This upright wall carries one tilt bearing of a welding positioner, with up to 27 kN in changing directions, and about 45 kN if the tilt jams against its stop. Measure x forward from the tilt axis and z from the floor; the axis is at z = 769. The wall stands on a rail whose top is at z = 95, starts at a rear wall at x = -885, and carries a cover at z = 805, held by M8 screws at x = -861 and -446. The bearing's pad, 363 mm long, needs a 45° seat falling forward to x = 59, 118.9 mm from the axis. A spanner must reach two M16 bolt heads standing on z = 415 at x = -541 and -293, 55 mm behind the wall. It also takes an M16 bonding screw at (-292, 185), M6 hook screws at (-878, 723) and (-832, 723), and M3 label screws at (-594, 721) and (-396, 721). Low-swinging work needs the front open. Yearly need: 150.

A flat plate does all of this, so I laser-cut it from 20 mm S235 and tap it afterwards. The thickness comes from the top edge: an M8 thread there keeps 6 mm of steel on each side. Strength is no issue. 45 kN acting 861 mm from the middle of the 697 mm foot gives 39 kN m, or about 24 MPa.

The sloping edge is 370 mm long and carries the pad. Below it the outline runs back to x = -188 at z = 312 and then straight down, which leaves the front free.

Two windows, 134 x 66 mm with 10 mm corners, give a spanner room to swing at the bolt heads. They start at z = 409, just below the surface the heads stand on. The bonding thread goes right through; hook and label threads are blind.

The part in OpenSCAD (millimetres):

```openscad
// Near side plate.

$fn = 96;
eps = 0.01;

AXIS_Z = 769;  // the tilt axis, along y at x = 0
REAR_X = -885;
DECK_Z = 805;
SIDE_T = 20;
TUBE_H = 80;
FOOT_T = 15;
RAIL_TOP = FOOT_T + TUBE_H;
KNEE_X = -188;
KNEE_Z = 312;
WINDOW_XS = [-548, -299];
WINDOW_Z = 442;
WINDOW_L = 134;
WINDOW_H = 66;
WINDOW_R = 10;
EARTH_HOLE = [-292, 185];
NAME_PLATE = [-495, 721];
NAME_PITCH = 198;
SLOPE = 45;  // of the bearing pads
PAD_TO = 203;
PAD_T = 30;
DECK_SCREWS = [-861, -446];
UCP216_H = 88.9;
PAD_BOTTOM = -UCP216_H - PAD_T;
SHOULDER_X = (PAD_BOTTOM - (DECK_Z - AXIS_Z) * cos(SLOPE)) / sin(SLOPE);  // where the slope meets the deck
PENDANT_X = -855;
HOOK_Z = 723;
HOOK_PITCH = 46;
PITCH = [[3, 0.5], [4, 0.7], [5, 0.8], [6, 1], [8, 1.25], [10, 1.5], [12, 1.75], [14, 2], [16, 2], [20, 2.5]];

// A hole down from z = 0
module drill(d, depth) {
    translate([0, 0, -depth])
        cylinder(d = d, h = depth + eps);
}

// Blind thread, drilled three pitches deeper
module tap(d, depth) {
    pitch = lookup(d, PITCH);
    drill(d, depth);
    drill(round((d - pitch) * 10) / 10, depth + 3 * pitch);
}

// x and z of the side plate's slope, so far up from its lower end
function under_pad(inward) =
    let (u = PAD_TO - 3 - inward)
    [u * cos(SLOPE) + PAD_BOTTOM * sin(SLOPE),
     AXIS_Z - u * sin(SLOPE) + PAD_BOTTOM * cos(SLOPE)];

// The plate lies flat, y being the height above the floor
module side_plate() {
    difference() {
        linear_extrude(SIDE_T, center = true)
            polygon([
                [REAR_X, RAIL_TOP],
                [KNEE_X, RAIL_TOP],
                [KNEE_X, KNEE_Z],
                under_pad(0),
                [SHOULDER_X, DECK_Z],
                [REAR_X, DECK_Z]
            ]);
        for (x = DECK_SCREWS)
            translate([x, DECK_Z, 0])
                rotate([-90, 0, 0])
                    tap(8, 16);
    }
}

difference() {
    side_plate();

    // M16 for bonding the frame
    translate([EARTH_HOLE[0], EARTH_HOLE[1], SIDE_T / 2])
        drill(16, SIDE_T + eps);

    // windows to the drive base's bolts
    for (x = WINDOW_XS)
        translate([x, WINDOW_Z, 0])
            linear_extrude(SIDE_T + 2 * eps, center = true)
                offset(r = WINDOW_R)
                    square([WINDOW_L - 2 * WINDOW_R, WINDOW_H - 2 * WINDOW_R], center = true);

    for (s = [-1, 1]) {
        translate([PENDANT_X + s * HOOK_PITCH / 2, HOOK_Z, SIDE_T / 2])
            tap(6, 12);
        translate([NAME_PLATE[0] + s * NAME_PITCH / 2, NAME_PLATE[1], SIDE_T / 2])
            tap(3, 8);
    }
}
```
